One shaft carries a small motor's rotor and, outside in fresh water, its propeller. Stations are from the rear end.

- Rear end: runs on a hardened disc. It takes 6 N, and 100 N once when the propeller is pushed on.
- Bronze bearings, 2.00 mm bore: 0 to 3.2 and 32 to 35.3 mm.
- Commutator, 2 mm bore, bonded: 3.8 to 12.3 mm.
- Core, 2.05 mm bore, pressed on: 13.2 to 28.2 mm. Spacer, same bore: 29.5 to 31.6 mm.
- Rubber lip seal: 37 to 39.5 mm. It slides over the front end at assembly and must not be cut.
- Propeller: bore from 47 to 56 mm, 1.92 mm in its last 4 mm. It has a flat 0.65 mm off the axis and, at 54 to 54.5 mm, an inner bead of 1.84 mm that must catch against pulling off.
- Torque: 28 mN m, when stalled cold on a fresh pack.
- 50,000 a year.

The bearings and the seal both rub on this part, and one end is wet, so it is 420 stainless, hardened and passivated. Torsion is only 19 MPa in the round section and somewhat more at the flat; the bores set the diameter.

It is cut and pointed from wire, 56 mm long, and ground to 1.97 mm. Only the seat from 12.35 to 31.65 mm is knurled up to 2.1 mm, so core and spacer slide freely over the journal and then bite.

At the front a 7 mm flat takes the propeller's torque. A groove of 1.7 mm diameter has its steep flank 1.4 mm from the tip, where the bead catches. Toward the motor both groove and flat run out at 15°, and the shaft is barrel polished, so the seal's lip rides over them unharmed.

The rear end has a 0.3 mm chamfer and the front a longer one. The rear face is still 1.37 mm across, and 100 N gives 68 MPa on it.

The model, in CadQuery:

```python
"""Shaft."""

import math
import cadquery as cq

LEAD_IN = 0.3
SHELL_L = 50
NOSE_WALL = 1
SEAL_W = 2.5
BACKING_T = 0.8
BACKING_PLAY = 0.2
CAN_L = 31
CAN_T = 0.7
BOSS_H = 3
BUSH_L = 3.3
PAD_T = 0.2
SHAFT_D = 1.97  # 2 mm model-propeller shaft, less its running clearance
SEAT_D = 2.1
FLAT_AT, FLAT_L, SHAFT_CHAMFER = 0.65, 7, 0.3
GROOVE_D, GROOVE_W, GROOVE_AT = 1.7, 1, 1.4  # from the tip, for the bead in the propeller's bore
RAMP = 15  # groove and flat run out at this angle, which the seal's lip rides over
LAMINATIONS = 30
LAMINATION_T = 0.5
CORE_L = LAMINATIONS * LAMINATION_T
INSULATOR_T = 0.8
SPACER_L = 2.2
SPACER_GAP = 0.5  # the spacer is pressed on last, to a gauge that is set from the rotor's own stator and end cap, so the end play holds whatever their drawn depths and the stack's length
WASHER_T = 0.25
END_PLAY = 0.2
HUB_GAP = 6.5
HUB_BORE_L = 9
NOSE_X = SHELL_L / 2
SEAL_X = NOSE_X - NOSE_WALL - SEAL_W
BACKING_X = SEAL_X - BACKING_T
CAN_X = BACKING_X - BACKING_PLAY - BOSS_H
PLATE_X = CAN_X - CAN_L
FRONT_BUSH_X = CAN_X + BOSS_H - CAN_T - BUSH_L
PAD_X = PLATE_X - BOSS_H + CAN_T
REAR_BUSH_X = PAD_X + PAD_T
ROTOR_FRONT_X = FRONT_BUSH_X - END_PLAY / 2 - WASHER_T
CORE_FRONT_X = ROTOR_FRONT_X - SPACER_L - SPACER_GAP - INSULATOR_T
CORE_REAR_X = CORE_FRONT_X - CORE_L
KNURL_X = CORE_REAR_X - INSULATOR_T
HUB_X = NOSE_X + HUB_GAP
SHAFT_X = REAR_BUSH_X + END_PLAY / 2
SHAFT_L = HUB_X + HUB_BORE_L - SHAFT_X


RAMP_SLOPE = math.tan(math.radians(RAMP))


def groove_corners():
    """The groove (radius, z) from its ramp to the steep flank that the bead catches on."""
    r, depth, catch = SHAFT_D / 2, (SHAFT_D - GROOVE_D) / 2, SHAFT_L - GROOVE_AT
    return [(r, catch - GROOVE_W - depth / RAMP_SLOPE), (r - depth, catch - GROOVE_W), (r - depth, catch - depth), (r, catch)]


def make_shaft():
    knurl, front, r = KNURL_X - SHAFT_X, ROTOR_FRONT_X - SHAFT_X, SHAFT_D / 2
    shaft = (
        cq.Workplane("XZ")
        .polyline([
            (0, 0), (r - SHAFT_CHAMFER, 0), (r, SHAFT_CHAMFER), (r, knurl), (SEAT_D / 2, knurl + LEAD_IN), (SEAT_D / 2, front - LEAD_IN), (r, front),
            *groove_corners(), (r, SHAFT_L - 2 * SHAFT_CHAMFER), (r - SHAFT_CHAMFER, SHAFT_L), (0, SHAFT_L)])
        .close()
        .revolve(360, (0, 0, 0), (0, 1, 0))
    )
    start = SHAFT_L - FLAT_L
    flat = (
        cq.Workplane("XZ")
        .polyline([(FLAT_AT, start), (SHAFT_D, start - (SHAFT_D - FLAT_AT) / RAMP_SLOPE), (SHAFT_D, SHAFT_L), (FLAT_AT, SHAFT_L)])
        .close()
        .extrude(r, both=True)
    )
    return shaft.cut(flat)


result = make_shaft()
```
